A lithium pack stands upright behind the gearbox of a camera unit, and needs a holder. Origin: the unit's centre axis, at the height of two post tops; y runs backward, z up.

- Posts: 6 mm, tapped M3, at x = ±10.9, y = 30.1. A sliding steel ring surrounds them, with 6.4 mm slots and its top at z = −0.15. Your part must keep it down without gripping it.
- Pack: three 18.4 mm cells in a row along x, 55.4 mm long, 150 g, centred at y = 30, its lower end at z = 13.45. Foam under the lid holds its top.
- Charging socket: 8.6 mm body, centred at x = 0, z = 5.85, coming in from behind to y = 38, its tags to y = 35.
- Gearbox: 36 mm across, on the axis. A screw head limits x to −30.

The pack must also stay put with the unit on its side. A faulty cell mustn't set the holder alight. 3,000 a year.

The socket lies where a floor-standing tray would go, so I put a cup on two legs. Its 1.6 mm floor has its underside at z = 11.85, 1.7 mm over the socket, and the legs pass either side of it.

The cup is 25 mm high with 0.3 mm of play round the pack; with foam at the top, that holds the pack in any position. Outside it measures 59 × 22 mm, which leaves 1 mm to the gearbox and 0.5 mm to the screw head. The walls are 1.5 mm thick from floor to rim.

The feet are 9.5 mm across and overlap the ring's slots by about 1.5 mm each side. They stand on the posts, so the ring keeps its 0.15 mm of freedom.

The legs are hollow from above, which lets an M3 screw sit in each foot. Where they meet the cup there is a 0.8 mm radius. The material is aluminium 6061-T6. Plastic rated V0 goes out within seconds once a small flame is gone, but a cell in full runaway can still set it alight. Such a cell may melt the aluminium where it touches, from about 580 °C, but can't make a solid wall of it burn, so your need is met.

The holder is milled from bar and weighs 21 g. That costs more apiece than a die casting, whose draft of about 1.5° a side would leave only 0.2 mm of wall at the rim. Metal round the cells mustn't short them. The pack's sleeve keeps them off it, and hard anodising, 0.03 mm thick, is a second barrier. The rim and the mouths of the hollow legs are rounded by 0.4 mm, so that they don't cut the sleeve.

The part in build123d (millimetres):

```python
"""Battery cradle. A cup on two hollow legs, whose feet also keep the sliding latch ring down.
Milled from aluminium 6061-T6, which a faulty cell can't set alight, and hard-anodised; sizes are after anodising.

The origin is the middle of the cup's underside, at y = 30, z = 11.85 from the brief's origin.
LATCH_Z and CRADLE_Z are heights above the bottom edge of the unit's wall, 13.15 below the post tops.
"""

import math
from build123d import *

CAST_DRAFT = 3
ROOT_R = 0.8
EDGE_R = 0.4  # where the pack's sleeve touches
POST_PLAY = 0.15
LATCH_Z = 11
LATCH_T = 2
GUIDE_R = 32
WASHER_ANGLES = (200, 340)
CRADLE_ANGLES = (70, 110)
CELL_D = 18.4
CELL_PITCH = 18.5
PACK_Y = 30
CRADLE_Z = 25
CRADLE_FLOOR = 1.6
CRADLE_WALL = 1.5
CRADLE_H = 25
CRADLE_PLAY = 0.3
LEG_D = 10
CLEARANCE = {2.5: 2.9, 3: 3.4, 4: 4.5}
POST_TOP = LATCH_Z + LATCH_T + POST_PLAY
PACK_L = 2 * CELL_PITCH + CELL_D


def polar(radius, angle):
    return radius * math.cos(math.radians(angle)), radius * math.sin(math.radians(angle))


POSTS = [polar(GUIDE_R, a) for a in WASHER_ANGLES + CRADLE_ANGLES]
LEGS = [(x, y - PACK_Y) for x, y in POSTS[2:]]


def profile(*points):
    """A half section (radius, height) to revolve about z."""
    with BuildSketch(Plane.XZ) as section:
        Polygon(*points, align=None)
    return section.sketch


def boss(d, low, high, draft=CAST_DRAFT / 2):
    """A round boss with draft, d across at its free end, which is at high."""
    root = d / 2 + abs(high - low) * math.tan(math.radians(draft))
    with BuildPart() as solid:
        revolve(profile((0, low), (root, low), (d / 2, high), (0, high)), Axis.Z)
    return solid.part


foot = POST_TOP - CRADLE_Z
with BuildPart() as cradle:
    with BuildSketch():
        SlotOverall(PACK_L + 2 * (CRADLE_PLAY + CRADLE_WALL), CELL_D + 2 * (CRADLE_PLAY + CRADLE_WALL))
    extrude(amount=CRADLE_H)
    with BuildSketch(Plane.XY.offset(CRADLE_FLOOR)):
        SlotOverall(PACK_L + 2 * CRADLE_PLAY, CELL_D + 2 * CRADLE_PLAY)
    extrude(amount=CRADLE_H, mode=Mode.SUBTRACT)
    fillet(cradle.edges().group_by(Axis.Z)[1], 0.45)
    with Locations(LEGS):
        add(boss(LEG_D - 0.5, 0, foot, 0))
    fillet(cradle.faces().filter_by(Plane.XY).sort_by(Axis.Z)[2].inner_wires().edges(), ROOT_R)
    with Locations(LEGS):
        add(boss(LEG_D - 3.6, CRADLE_FLOOR, foot + CRADLE_FLOOR, 0), mode=Mode.SUBTRACT)
        Hole(CLEARANCE[3] / 2)
    floor, rim = cradle.faces().filter_by(Plane.XY).sort_by(Axis.Z)[-2:]
    fillet(floor.inner_wires().edges() + rim.edges(), EDGE_R)

result = cradle.part
```
